The sloping panel of a lab stirrer needs scales for heat (left) and speed (right) that survive wiping with water, ethanol and detergent at about 55 °C. The part lies in a recess 131.6 x 43.6 mm, 0.5 mm deep, with 2.8 mm corner radii. From the recess's centre, raised beads 32.4 mm across surround the two knobs at (±40.5, 0). The knobs' pointers sweep 240° of scale, symmetrical about straight up. Speed runs to 2,000 rpm and heat to 320 °C. Two red lamps shine through 2.1 mm lenses at (-20, 9.5) and (-10, 9.5). 10,000 a year.

Polyester film withstands the cleaning agents and the warmth. At 0.5 mm thick it lies flush in the recess, so no edge stands up to be peeled by wiping.

The outline is 131 x 43 mm with 2.5 mm corners, which leaves 0.3 mm all round. The knob holes are 33 mm, also 0.3 mm clear of the beads, and the lamp holes 2.2 mm.

The scales are engraved 0.3 mm deep, so wiping can't rub them off, and 0.2 mm of film remains below. Each is an arc at 17.2 mm radius, just outside the bead. Speed has 20 steps of 100 rpm and heat 16 steps of 20 °C, with every fifth tick longer and wider. Ticks alone wouldn't tell heat from speed, and someone who wants to stir faster might turn up the heat instead, to as much as 320 °C. So "°C" is engraved under the left knob hole and "rpm" under the right, 3 mm high and centred 19 mm below the knobs' centres, which leaves 1 mm of plain film towards the hole and towards the edge. Figures 2 mm high stand just outside the end ticks: 0 and 320 for heat, 0 and 2000 for speed. The longest, 2000, ends 1.6 mm from the film's edge. All characters are made of straight strokes a fifth of their height wide, so the figures' strokes are 0.4 mm wide, like the scale's arc. Engraving comes before cutting, while the sheet still lies flat and fixed.

CAD program (CadQuery, mm):

```python
"""Overlay."""

import math

import cadquery as cq


def both(x, y):
    return [(x, y), (-x, y)]


OVERLAY_W, OVERLAY_H, OVERLAY_R, OVERLAY_T, OVERLAY_PLAY, ENGRAVE = 131, 43, 2.5, 0.5, 0.3, 0.3
KNOBS, LAMPS = both(-40.5, 0), [(-20, 9.5), (-10, 9.5)]
SURROUND_R = 16.2
LAMP_D = 2.2
SCALE_R = 17.2
SCALE_ARC = 240
SCALE_STEPS = (16, 20)
SCALE_LINE = 0.4
# for heat and speed: each text, its height, and its middle from the knob's centre
LABELS = (
    [("°C", 3, 0, -19), ("0", 2, -18, -10), ("320", 2, 19.6, -10)],
    [("rpm", 3, 0, -19), ("0", 2, -18, -10), ("2000", 2, 20.4, -10)],
)
# the strokes of each character (x0, y0, x1, y1), on a grid five strokes high
LETTERS = {
    "0": [(0, 0, 2, 0), (0, 4, 2, 4), (0, 0, 0, 4), (2, 0, 2, 4)],
    "2": [(0, 4, 2, 4), (2, 2, 2, 4), (0, 2, 2, 2), (0, 0, 0, 2), (0, 0, 2, 0)],
    "3": [(0, 4, 2, 4), (0, 2, 2, 2), (0, 0, 2, 0), (2, 0, 2, 4)],
    "°": [(0, 2, 2, 2), (0, 4, 2, 4), (0, 2, 0, 4), (2, 2, 2, 4)],
    "C": [(0, 0, 0, 4), (0, 0, 2, 0), (0, 4, 2, 4)],
    "r": [(0, 2, 0, 4), (0, 4, 2, 4)],
    "p": [(0, 0, 0, 4), (0, 4, 2, 4), (2, 2, 2, 4), (0, 2, 2, 2)],
    "m": [(0, 4, 4, 4), (0, 2, 0, 4), (2, 2, 2, 4), (4, 2, 4, 4)],
}


def ticks(steps):
    """Each tick of a scale: its angle from +x, its width and its length."""
    return [(90 + SCALE_ARC * (0.5 - k / steps), *((SCALE_LINE, 1) if k % 5 else (2 * SCALE_LINE, 1.8))) for k in range(steps + 1)]


def strokes(text, height):
    """Each stroke of a text centred on (0, 0): its middle (x, y), its width and its height."""
    line, column, found = height / 5, 0, []
    for letter in text:
        found += [(column + x0, y0, column + x1, y1) for x0, y0, x1, y1 in LETTERS[letter]]
        column += max(x1 for _, _, x1, _ in LETTERS[letter]) + 2
    return [
        (line * ((x0 + x1 - column) / 2 + 1), line * ((y0 + y1) / 2 - 2), line * (x1 - x0 + 1), line * (y1 - y0 + 1))
        for x0, y0, x1, y1 in found
    ]


overlay = (
    cq.Workplane("XY")
    .rect(OVERLAY_W, OVERLAY_H)
    .extrude(OVERLAY_T)
    .edges("|Z")
    .fillet(OVERLAY_R)
    .faces(">Z")
    .workplane(origin=(0, 0, OVERLAY_T))
    .pushPoints(KNOBS)
    .hole(2 * (SURROUND_R + OVERLAY_PLAY))
    .pushPoints(LAMPS)
    .hole(LAMP_D)  # each is shut by a lens
)

# the scale's arc is a slot with round ends, the same on both sides of y
end = math.radians(90 - SCALE_ARC / 2)
c, s = math.cos(end), math.sin(end)
inner_r, outer_r = SCALE_R - SCALE_LINE / 2, SCALE_R + SCALE_LINE / 2
inner_right, inner_left = both(inner_r * c, inner_r * s)
outer_right, outer_left = both(outer_r * c, outer_r * s)
tip_right, tip_left = both(SCALE_R * c + SCALE_LINE / 2 * s, SCALE_R * s - SCALE_LINE / 2 * c)

for centre, steps, labels in zip(KNOBS, SCALE_STEPS, LABELS):
    plane = cq.Workplane("XY", origin=(*centre, OVERLAY_T - ENGRAVE))
    scale = (
        plane.moveTo(*outer_right)
        .threePointArc((0, outer_r), outer_left)
        .threePointArc(tip_left, inner_left)
        .threePointArc((0, inner_r), inner_right)
        .threePointArc(tip_right, outer_right)
        .close()
        .extrude(ENGRAVE)
    )
    for angle, width, length in ticks(steps):
        tick = (
            cq.Workplane("XY", origin=(*centre, OVERLAY_T - ENGRAVE))
            .transformed(rotate=(0, 0, angle))
            .center(SCALE_R + length / 2, 0)
            .rect(length, width)
            .extrude(ENGRAVE)
        )
        scale = scale.union(tick)
    for text, height, x, y in labels:
        for stroke_x, stroke_y, stroke_w, stroke_h in strokes(text, height):
            stroke = (
                cq.Workplane("XY", origin=(*centre, OVERLAY_T - ENGRAVE))
                .center(x + stroke_x, y + stroke_y)
                .rect(stroke_w, stroke_h)
                .extrude(ENGRAVE)
            )
            scale = scale.union(stroke)
    overlay = overlay.cut(scale)

result = overlay
```
